- Spreads the heat of a motor drive board inside a robot joint. The transistors sit on top of the board, 28 mm from the axis at 270°, and their heat comes down through it.
- Datum: motor axis; angles seen from the board's side.
- Stands on four posts on a 98 mm circle at 45°, 135°, 225° and 315°; a 4 mm pilot of each passes through.
- The board's underside is 2.3 mm above the posts' shoulders. A soft pad, squeezed to 0.8 mm, fills the gap above this piece. Round each pilot a spacer, 7 mm across and 0.8 mm thick, keeps that gap.
- Keep clear of: a spinning disc 31 mm across on the axis; a solenoid 10 mm deep and 14 mm wide, centred 41.5 mm out at 165°; connector pins from 25 mm outward at 0°, up to 20 mm to either side; motor plug pins from 36 mm outward at 270°, 12 mm wide; the bus wires and the motor leads, which pass down by the rim at 0° and at 270°.
- Housing bore: 108.8 mm. Toward 180° the housing ends below this piece, and the cap's inside comes to 54.1 mm from the axis.
- 12,000 a year.

2.3 mm less the 0.8 mm pad leaves 1.5 mm, so this is a flat plate of 1.5 mm 5052 sheet. Aluminium spreads the heat, and at this volume one die pierces and blanks it.

The outline is a 107 mm disc, as large as the housing allows with 0.9 mm to its bore; at 180° the cap leaves 0.6 mm. A 34 mm hole clears the spinning disc by 1.5 mm. Everything else is cut in from the rim as open bays with 1.5 mm corners: 41 mm wide at 0° for the connectors and the bus wires, 16 mm at 165° for the solenoid, 13 mm at 270° for the motor plug and its leads. The solenoid has 1 mm on each side.

The metal left under the transistors, between the hole and the motor bay, takes the pad. The post holes are 4.3 mm, so they don't fight the posts' pilots. They leave 2.35 mm to the rim, just over one and a half times the sheet, which pierces cleanly.

The model, in build123d:

```python
"""Large heat plate."""

import math
from types import SimpleNamespace
from build123d import *

RATIO = 101  # 200 and 202 teeth, flexspline fixed
EFFICIENCY = 0.75
BEARINGS = {6800: (10, 19, 5), 6802: (15, 24, 5), 6805: (25, 37, 7)}  # bore, outside, width
CAM_COLLAR = 1.5
SEAM_GAP = 4
PILOT_H = 4
FLANGE_T = 4.5
FLANGE_BOSS = 2.5
GEAR_PILOT_H = 2
HUB_LIP = (1.25, 1.5)  # behind the rear motor bearing: wide, thick; bored with the seat, it is the datum for the posts
STAR_AT, STAR_T, FRICTION_T = 7.6, 1.2, 0.8
SHIM_T = 0.5  # chosen from 0.2 to 0.8 in steps of 0.05, to set the slip torque
SPRING_FITTED = 4.5
SOLENOID = (10, 14, 19)
POST_HOLE = 4.3
HEAT_T = 1.5


def joint_size(**sizes):
    """The sizes of one joint module, with the heights that follow from them."""
    j = SimpleNamespace(**sizes)
    j.mouth = -j.out + j.rim + SEAM_GAP
    j.gear_front = -j.out + FLANGE_T
    j.cam_from = j.gear_front + GEAR_PILOT_H + 0.5
    j.ring_from = j.gear_front + j.spline_w
    j.hat_from = j.ring_from + j.ring_w + 0.5
    j.plate_from = j.hat_from + j.hat_t
    j.shoulder = j.plate_from + j.plate_t
    j.journal_r, j.seat_r, j.bearing_w = BEARINGS[j.bearing][0] / 2, BEARINGS[j.bearing][1] / 2, BEARINGS[j.bearing][2]
    j.front_bearing = j.cam_from - 1 - j.bearing_w
    j.rear_bearing = j.bearing_top - j.bearing_w
    j.hub_from, j.hub_to, j.lip_r = j.rear_bearing - j.ring_room, j.bearing_top + HUB_LIP[1], j.seat_r - HUB_LIP[0]
    j.tube_r, j.guide_r, j.guide_w = BEARINGS[j.tube_bearing][0] / 2, BEARINGS[j.tube_bearing][1] / 2, BEARINGS[j.tube_bearing][2]
    j.tube_from = -j.out - PILOT_H - FLANGE_BOSS
    j.star_at = j.deck + STAR_AT
    j.clutch_at = j.star_at + STAR_T + FRICTION_T
    j.clip_at = j.clutch_at + j.clutch_h + SHIM_T
    j.flats_from = j.star_at - FRICTION_T - 0.7
    j.pin_hole = j.pin_l - SPRING_FITTED + 1
    j.cam_to = j.cam_from + j.cam_w + CAM_COLLAR
    j.tab_r = j.board_r - 5.5
    j.plate_ring_r = j.race_r + 0.8
    j.rated = min(int(j.motor[0] * RATIO * EFFICIENCY), j.gear_torque[0])
    j.port_angles = [a for a in range(0, 360, j.port_step) if a % 180]
    j.gear_angles = [j.first_screw + k * 360 / j.screws for k in range(j.screws)]
    j.flange_angles = [(k + 0.5) * 360 / j.screws for k in range(j.screws)]
    return j


L = joint_size(
    name="Large", r=58, out=67, port=68.85, rim=4, blend=(10, 18), rim_z=38, slant=22.5,
    cap_shoulder=(56.2, 1.7, 50, 66), cap_top=(43, 65, 69), wells=False,  # radius, shift, height at the back, at the port
    post_r=49, post_angles=(45, 135, 225, 315), screw=4, bolt_r=51, port_step=30,
    wall=3.5, pilot_r=45, keyhole=9, twist=10, thread=9, boss_w=8, locator=16, slide_gap=1.8,
    gear=25, gear_r=55, screws=12, first_screw=15, spline_r=42.5, spline_w=12.5, teeth_r=32.3, flange_screw_r=38.5,
    gear_pilot_r=33, ring_w=19, race_r=43.2, roller=4, hat_t=3.5, plate_t=4, cup_r=31, cup_t=0.6, sink=4.5,
    cam_r=22.5, cam_lift=0.3, cam_w=9, seal=(32, 42, 4), shaft_bore=18, bearing=6805, tube_bearing=6802, tube_d=16, tube_bore=13,
    stator_r=38, air_r=23, rotor_r=14, stack=(-17, 8), coil=5, slots=18, deck=18, deck_t=4, barrel_r=42, bearing_top=21, ring_room=3.5,
    clip_t=1.2, groove_r=11.95, pin_r=41.5, solenoid_r=41.5, pin_angle=165, lead_angle=270, lead_w=14, disc_r=15.5, ring_r=15, board_r=53.5,
    rollers=36, race_thread=10, gear_screw=35, flange_screw=25, coupling_screw=12, motor=(1.6, 4), amps=9.6,
    gear_torque=(140, 204), peak=150, slot_depth=9, pin_l=18, preload_t=0.5, preload_h=0.8, preload_free=1.2, preload=165, bridge_r=28,
    star_r=39.5, star_arm=(8, 6), star_fillet=12, shim_d=35, flats=23.4, clutch_t=0.8, clutch_h=1.25, clutch_free=1.7, clutch_force=550,
    sockets={"J1": (40, -16), "J2": (28, -10), "J3": (39, 15), "J4": (0, 25), "J7": (30, 8.5)}, motor_socket=38, brake_socket=(-27, -12),
    grams={"stator": 570, "rotor": 185, "wave cam": 82, "wave bearing": 55, "rigid ring": 210, "flexspline": 130, "outer race": 475, "inner race": 315, "roller set": 45},
)


def polar(r, angle):
    return r * math.cos(math.radians(angle)), r * math.sin(math.radians(angle))


def circle_of(r, angles):
    return [polar(r, a) for a in angles]


def discs(plane, points, d):
    with BuildSketch(plane) as sketch:
        with Locations(*points):
            Circle(d / 2)
    return sketch.sketch


def bay(r, width, angle):
    """A cut-out that runs outward from radius r."""
    with BuildSketch() as sketch:
        with Locations(Rot(0, 0, angle) * Pos(r + 30, 0)):
            RectangleRounded(60, width, 1.5)
    return sketch.sketch


def board_bays(j):
    """For the bus wires, the solenoid and the motor leads."""
    return (j.board_r - 6.5, j.lead_w - 2, 0), (j.solenoid_r - SOLENOID[0] / 2 - 1, SOLENOID[1] + 2, j.pin_angle), (j.board_r - 5.5, j.lead_w - 1, j.lead_angle)


def heat_plate_outline(j):
    """Open under the through-hole sockets and round the encoder disc."""
    with BuildSketch() as outline:
        Circle(j.board_r)
        Circle(j.disc_r + 1.5, mode=Mode.SUBTRACT)
        for cut in ((j.sockets["J2"][0] - 4, 2 * abs(j.sockets["J1"][1]) + 9, 0), board_bays(j)[1], (j.motor_socket - 3, 13, j.lead_angle)):
            add(bay(*cut), mode=Mode.SUBTRACT)
        add(discs(Plane.XY, circle_of(j.post_r, j.post_angles), POST_HOLE), mode=Mode.SUBTRACT)
    return outline.sketch


outline = heat_plate_outline(L)
thickness = HEAT_T

with BuildPart() as part:
    extrude(outline, thickness)

result = part.part
```
